The left thigh cuff hangs on a rail that must slide fore and aft across the thigh. This part guides and locks the rail.

Datum: the thigh's inner face. "Along" is from the knee axis, "forward" from the line between knee and hip.

- Thigh: M6 threads at 143 along, 13.5 and 60.5 forward. A bar 34 wide, centred 37 forward, stands 8 proud. A thin cover, 1.8 proud, ends 7 forward.
- Rail: 16 wide, 10 thick, centred 159 along, its near side 8.2 off the face. At its front setting a stop pin's edge lies at 6 forward and a washer at 120. It must travel 50 rearward.
- Rail holes for a 3 mm point, every 5 mm from 60 forward. The point belongs to an M6 hand knob.
- The cuff's shell begins 28 off the face.

Load: 474 N along the rail, applied 74 mm from its middle. 100 a year.

The load tips the rail with 474 N x 74 mm = 35 N·m, so the guide should be long. It also has to end where the rail's stops meet it: at 6 forward for the pin, and at 120 - 50 = 70 for the washer. That gives 64 mm.

The block bridges the thigh bar with 1 mm to spare, and the rail slides between bar and block. Its channel is 16.2 wide under a 4 mm roof. The whole stands 22.3 mm off the face, clear of the shell. A shallow step makes room for the thin cover.

Two M6 screws hold it, one in each foot, with their heads sunk. The wall toward the hip is 10 mm thick to give the knob's M6 thread its length. The knob enters at 60 forward, where the rail's holes pass.

I mill it from 6061: the channels cross at right angles and both open to one side.

CAD program (FreeCAD, mm):

```python
"""Left cuff block. Bridges the inner thigh bar; the cuff rail slides between the two. X runs along the thigh toward the knee, with the knee axis at 0, so that 143 along is X = -143; Y runs forward, and Z inward from the thigh's face."""

import FreeCAD as App
import Part
from FreeCAD import Vector

THIGH = 370
DISC_R = 68
HALF = THIGH / 2
RECESS = 2
FRONT_T = 2
SKIRT_Y = 7
SKIRT_T = 1.8
BAR_Y = 37
BAR_W = 34
BAR_T = 10
CLAMP_X = 143
STUD_SPREAD = 23.5
STUDS = [(CLAMP_X, BAR_Y + y) for y in (-STUD_SPREAD, STUD_SPREAD)]
PLAY = 0.1
RAIL_U = 159
RAIL_W = 16
RAIL_IN = 8.2
RAIL_T = 10
CLEAR = {3: 3.4, 4: 4.5, 5: 5.5, 6: 6.6, 8: 9}


def drilled(solid, points, way, d, depth):
    """Holes from points on a face, with way pointing out of the face."""
    return solid.cut([Part.makeCylinder(d / 2, depth, p, way * -1) for p in points])


def tapped(solid, points, way, d, depth):
    return drilled(solid, points, way, d, depth)


def counterbored(solid, points, way, d, depth, head, sunk):
    solid = drilled(solid, points, way, CLEAR[d], depth)
    return drilled(solid, points, way, head, sunk)


def block(x, y, z, r=0):
    """A block between two values on each axis, with the edges along Z rounded."""
    solid = Part.makeBox(*(abs(b - a) for a, b in (x, y, z)), Vector(min(x), min(y), min(z)))
    if r:
        upright = [e for e in solid.Edges if abs(e.tangentAt(e.FirstParameter).z) > 0.99]
        solid = solid.makeFillet(r, upright)
    return solid


RAIL_FOOT, RAIL_TOP, RAIL_ROOF, INDEX_V = 6, DISC_R + FRONT_T, RAIL_IN + RAIL_T + PLAY + 4, 60  # the first two: the block's rear and front face

bridge = block((-RAIL_U - RAIL_W / 2 - 10, 9 - CLAMP_X), (RAIL_FOOT, RAIL_TOP), (0, RAIL_ROOF), 3)
bridge = bridge.makeChamfer(1, [e for e in bridge.Edges if e.CenterOfMass.z > RAIL_ROOF - 0.01])
bridge = bridge.cut(block((-HALF, 0), (BAR_Y - BAR_W / 2 - 0.5, BAR_Y + BAR_W / 2 + 0.5), (0, BAR_T - RECESS + 1)))
bridge = bridge.cut(block((-HALF, 0), (0, SKIRT_Y + 0.5), (0, SKIRT_T + 0.5)))
bridge = bridge.cut(block((-RAIL_U - RAIL_W / 2 - PLAY, -RAIL_U + RAIL_W / 2 + PLAY), (0, 2 * DISC_R), (0, RAIL_IN + RAIL_T + PLAY)))
bridge = counterbored(bridge, [Vector(-x, y, RAIL_ROOF) for x, y in STUDS], Vector(0, 0, 1), 6, RAIL_ROOF, 10.5, RAIL_ROOF - 13)
bridge = tapped(bridge, [Vector(-RAIL_U - RAIL_W / 2 - 10, INDEX_V, RAIL_IN + RAIL_T / 2)], Vector(-1, 0, 0), 6, 10)

result = bridge.removeSplitter()
Part.show(result)
```
